We need a floor for the electronics tub of a serving robot; it also carries the pillars that hold the shelves. Take the origin at its centre, on its underside, x across and y to the rear, in mm.

It rests on four 16 mm posts, M8 at (±165,±85). On it stand:
- pillar feet: M4 at x ±187, y -89, -63, -35, -9
- lowest tray: M4 at (±43,±120), (±129,±120), (±72,±218), (±160,±176)
- tub wall: M4 at (±70,±236), (±150,±216)
- computer: M4, 122x80 about (-85,0)
- servo drive: M4, 116x60 about (0,188)
- control board: M3, 90x70 about (85,0)
- fan, blowing down: M3, 32x32 about (0,-88), bore 37

Edged cable ways are 64x20 at (0,±128). Dampers with 50x24 flanges, long along y, lift out at (±128,0).

The tub's inside is 452x501, corners 140. Payload is 40 kg; a guest may push sideways with 70 N, 860 above. Yearly number: 1,000.

The payload puts 98 N on each post on average, and the sideways push adds nearly as much: 70 N × 0.86 m = 60 N m. Across posts 330 mm apart that is 182 N a side, or 91 N a post. A flat 4 mm S235 plate spreads this, and its thickness holds the M3 and M4 threads without separate nuts.

Laser cutting suits the many holes and needs no die at 1,000 a year. The outline is 450 × 499 mm with 139 mm corners, which leaves 1 mm to the tub all round.

Two 116 × 56 mm windows, centred at x = ±86, reach x = ±144. A damper's flange ends at 140, so it lifts through without the plate coming off. A 160 × 56 mm window behind them passes air and saves weight.

The fan blows through a 34 mm hole. The cable ways are cut 1.2 mm larger all round, so that rubber edging keeps steel off the leads. Powder coat protects the plate from spills; the threads are masked.

The part in CadQuery (millimetres):

```python
"""Body plate. Heights count from the ground under the robot, so the plate's underside, the brief's z = 0, lies at z = 250; x and y are as in the brief."""

import cadquery as cq

SIDES = (1, -1)
CLEAR = {3: 3.4, 3.5: 4, 4: 4.5, 5: 5.5, 6: 6.6, 8: 9}  # clearance holes, by screw
PLATE_T = 4
BODY_Z, BODY_R = 254, 139
POST_AT = (165, 85)
WAY_Y, WAY_L, WAY_W = 128, 64, 20  # the two cable ways
GUARD_T = 1.2
BODY_WINDOW = (116, 56)
BODY_WINDOW_X = 86
REAR_WINDOW = (160, 56)
BODY_PLAN = (86, -110.5, 110.5)
TRAY_POSTS = ((72, 218), (160, 176))  # standoffs carry the bottom tray's ends
PILLAR_FRONT = -144
PILLAR_REAR = 46
PILLAR_Y = (PILLAR_FRONT + PILLAR_REAR) / 2
TUB_LUGS = ((70, 236), (150, 216))
FOOT_SCREW_X = 187
FOOT_SCREW_US = (-40, -14, 14, 40)
STRIP_PITCH = 86
TRAY_SCREW_Y = 120  # the lowest tray's inner screws
DRIVE_Y = 188
DRIVE_HOLES = (116, 60)
COMPUTER_AT = (-85, 0)
COMPUTER_HOLES = (122, 80)
FAN_HOLES = 32
FAN_BORE = 37
FAN_AT = (0, -88)
BOARD_INSET = 5
CONTROL_BOARD, CONTROL_AT = (100, 80), (85, 0)


def pair(x, y):
    return [(side * x, y) for side in SIDES]


def four(x, y, about=(0, 0)):
    return [(about[0] + u * x, about[1] + v * y) for u in SIDES for v in SIDES]


def grid(pitches, about=(0, 0)):
    return four(pitches[0] / 2, pitches[1] / 2, about)


STRIP_XS = [(k - 1.5) * STRIP_PITCH for k in range(4)]
TRAY_SCREWS = [(x, side * TRAY_SCREW_Y) for x in STRIP_XS for side in SIDES]
TRAY_POST_HOLES = [p for c in TRAY_POSTS for p in four(*c)]
TUB_HOLES = [p for c in TUB_LUGS for p in four(*c)]
DRIVE_SCREWS = grid(DRIVE_HOLES, (0, DRIVE_Y))
COMPUTER_SCREWS = grid(COMPUTER_HOLES, COMPUTER_AT)
FAN_SCREWS = grid((FAN_HOLES, FAN_HOLES), FAN_AT)
CONTROL_SCREWS = grid([size - 2 * BOARD_INSET for size in CONTROL_BOARD], CONTROL_AT)
FOOT_SCREWS = [p for u in FOOT_SCREW_US for p in pair(FOOT_SCREW_X, PILLAR_Y + u)]


def rounded(points, size, radius=8):
    """Blocks as thick as the plate, with rounded upright edges."""
    return (
        cq.Workplane("XY", origin=(0, 0, BODY_Z - PLATE_T))
        .pushPoints(points)
        .rect(*size)
        .extrude(PLATE_T)
        .edges("|Z")
        .fillet(radius)
    )


half, front, rear = BODY_PLAN
body = (
    rounded([(0, (front + rear) / 2)], (2 * (half + BODY_R), rear - front + 2 * BODY_R), BODY_R)
    .cut(rounded(pair(BODY_WINDOW_X, 0), BODY_WINDOW))
    .cut(rounded([(0, -FAN_AT[1] - 6)], REAR_WINDOW))
)

cable_ways = (
    cq.Workplane("XY", origin=(0, 0, BODY_Z - PLATE_T))
    .pushPoints([(0, side * WAY_Y) for side in SIDES])
    .slot2D(WAY_L + 2 * GUARD_T, WAY_W + 2 * GUARD_T)
    .extrude(PLATE_T)
)
body = body.cut(cable_ways)

result = (
    body.faces(">Z")
    .workplane(origin=(0, 0, BODY_Z))
    .pushPoints([FAN_AT])
    .hole(FAN_BORE - 3)
    .pushPoints(four(*POST_AT))
    .hole(CLEAR[8])
    .pushPoints(FOOT_SCREWS + TRAY_SCREWS + TUB_HOLES + COMPUTER_SCREWS + DRIVE_SCREWS + TRAY_POST_HOLES)
    .hole(4)
    .pushPoints(CONTROL_SCREWS + FAN_SCREWS)
    .hole(3)
)
```
